A bellows on the back of a gloved finger is held down at every neck by a clip-on collar. We need what the collar clips to. We need 840,000 a year, so fitting the collar must be one push, with no tool.

From the bellows' axis, at the collar's middle:
- the neck is 11.1 mm across and 5 mm long; the folds at both its ends are 16 mm across;
- the collar's two legs are 5 mm long, stand from 4.9 to 7.5 mm out on each side, and end 9.4 mm below the axis;
- each leg has a notch in its outer face, 0.8 mm deep and 2.3 mm high at its floor, its lower edge 6.2 mm below the axis;
- an elastic tape, 1 mm thick and 16 mm wide, lies 9.5 mm below the axis over the cloth. Its top has a radius of 12 to 13.5 mm;
- the bent bellows lifts each collar with up to 9 N, and the collar also sees side loads;
- on a straight finger these places close up to 11.5 mm. Neighbouring fingers allow 20 mm of width.

Lift and side load get separate features. A 1.6 mm rib stands between the collar's legs and takes the side load; its top cradles the neck and its slopes lead the legs in. Outside each leg a hook, 3 mm wide and about 0.85 mm thick, catches 0.7 mm deep in the notch and takes only the lift, 4.5 N each. It has 0.25 mm of overtravel, so that it snaps home surely.

To let the leg pass, a hook bends 0.7 mm over about 4.4 mm of length, a strain just under 5%. Acetal stands that; I wouldn't ask it of ABS.

The base is a saddle of 17 x 8.6 mm, which leaves nearly 3 mm to the next one on a straight finger. Its top lies 8.3 mm below the axis, which leaves about 0.3 mm under the folds. Four 1.3 mm holes sew it through tape and cloth. Windows under the barbs let the mould's core reach up and form them, so the tool needs no slides.

The model, in CadQuery:

```python
"""Collar foot. A saddle that is sewn through rail and cloth, with a seat for each of the collar's legs, a rib between them and a hook outside each."""

import math
import cadquery as cq

DRAFT = 1
SHUT_OFF = 3  # where the halves of a mould meet
SIDES = (-1, 1)
RAIL_DROP = 10
RAIL_T = 1
COLLAR_W = 15
COLLAR_L = 5
NECK_D = 11.1
BOND = 0.1
COLLAR_GAP, COLLAR_BOTTOM = 9.8, -9.4  # open below, so that it clips over the neck
NOTCH_Z = -6.2
CATCH, CATCH_OVERTRAVEL, CATCH_H, CATCH_W, CATCH_T, CATCH_ROOT = 0.7, 0.25, 1.7, 3, 0.8, -10.3
FOOT_W, FOOT_L, FOOT_T, FOOT_PLAY, FOOT_RIB_T, FOOT_RIB_TOP = 17, 8.6, 1.2, 0.1, 1.6, -4.6
STITCH_D = 1.3
FOOT_STITCHES = [(i * 2.4, j * 2.7) for i in SIDES for j in SIDES]
THUMB_R = 12.5
CLOTH_DROP = RAIL_DROP + RAIL_T / 2  # bellows' axis to the cloth on the finger's back
SADDLE_R, SADDLE_Z = THUMB_R + RAIL_T, -CLOTH_DROP - THUMB_R - 0.1  # pressed into the rail by the stitches
FOOT_TOP = RAIL_T + FOOT_T - CLOTH_DROP
BORE_R = (NECK_D + BOND) / 2
CATCH_X, CATCH_Z = COLLAR_W / 2 + FOOT_PLAY, NOTCH_Z + CATCH_OVERTRAVEL  # a hook's inner face, and the underside of its barb


def foot_windows():
    """Up through the foot to the underside of each barb; the three sides on which the mould shuts lean more than the hook's."""
    depth, width, length = 7, CATCH + 0.3, CATCH_W + 0.2
    shut, drafted = (depth * math.tan(math.radians(angle)) for angle in (SHUT_OFF, 0.6 * DRAFT))
    window = (
        cq.Workplane("XY", origin=(CATCH_X - width / 2, 0, CATCH_Z))
        .rect(width, length)
        .workplane(offset=-depth)
        .center((drafted - shut) / 2, 0)
        .rect(width + shut + drafted, length + 2 * shut)
        .loft(ruled=True)
    )
    return window.mirror("YZ", union=True)


windows, rib, tip = foot_windows(), COLLAR_GAP / 2 - FOOT_PLAY / 2, CATCH_X - FOOT_PLAY - CATCH

foot = (
    cq.Workplane("XY", origin=(0, 0, FOOT_TOP))
    .placeSketch(cq.Sketch().rect(FOOT_W, FOOT_L).vertices().fillet(0.6))
    .extrude(-5, taper=-DRAFT)
)

for inner, floor in ((rib, COLLAR_BOTTOM), (tip, CATCH_ROOT)):  # the legs' seats, and the room in which the hooks bend
    height = FOOT_TOP - floor
    lean = height * math.tan(math.radians(DRAFT))
    seat = (
        cq.Workplane("XY", origin=(inner + FOOT_W / 4, 0, floor))
        .rect(FOOT_W / 2, COLLAR_L + FOOT_PLAY)
        .workplane(offset=height)
        .rect(FOOT_W / 2 + 2 * lean, COLLAR_L + FOOT_PLAY + 2 * lean)
        .loft(ruled=True)
    )
    foot = foot.cut(seat).cut(seat.mirror("YZ"))

# the rib cradles the neck, and its slopes lead the legs in
neck = cq.Workplane("XZ").circle(BORE_R).extrude(FOOT_RIB_T, both=True)
cradle = (
    cq.Workplane("XZ")
    .polyline([(rib - 0.03, FOOT_TOP), (rib - 0.06, NOTCH_Z), (rib - 1, FOOT_RIB_TOP), (0, FOOT_RIB_TOP), (0, FOOT_TOP)])
    .close()
    .extrude(FOOT_RIB_T / 2, both=True)
    .mirror("YZ", union=True)
    .cut(neck)
)

top = CATCH_Z + CATCH_H
hook = (
    cq.Workplane("XZ")
    .polyline([
        (CATCH_X - 0.1, CATCH_ROOT - 0.5),
        (CATCH_X + CATCH_T + 0.1, CATCH_ROOT - 0.5),
        (CATCH_X + CATCH_T, top),
        (CATCH_X + 0.15, top),
        (tip, CATCH_Z + 0.4),
        (tip, CATCH_Z),
        (CATCH_X - 0.1, CATCH_Z),
    ])
    .close()
    .extrude(CATCH_W / 2, both=True)
)

saddle = cq.Workplane("XZ", origin=(0, 0, SADDLE_Z)).circle(SADDLE_R).extrude(FOOT_L, both=True)
stitches = (
    cq.Workplane("XY", origin=(0, 0, FOOT_TOP))
    .pushPoints(FOOT_STITCHES)
    .circle(STITCH_D / 2)
    .extrude(-2 * FOOT_T)
)

foot = (
    foot.union(cradle)
    .union(hook)
    .union(hook.mirror("YZ"))
    .cut(windows)
    .cut(saddle)
    .cut(stitches)
)

result = foot
```
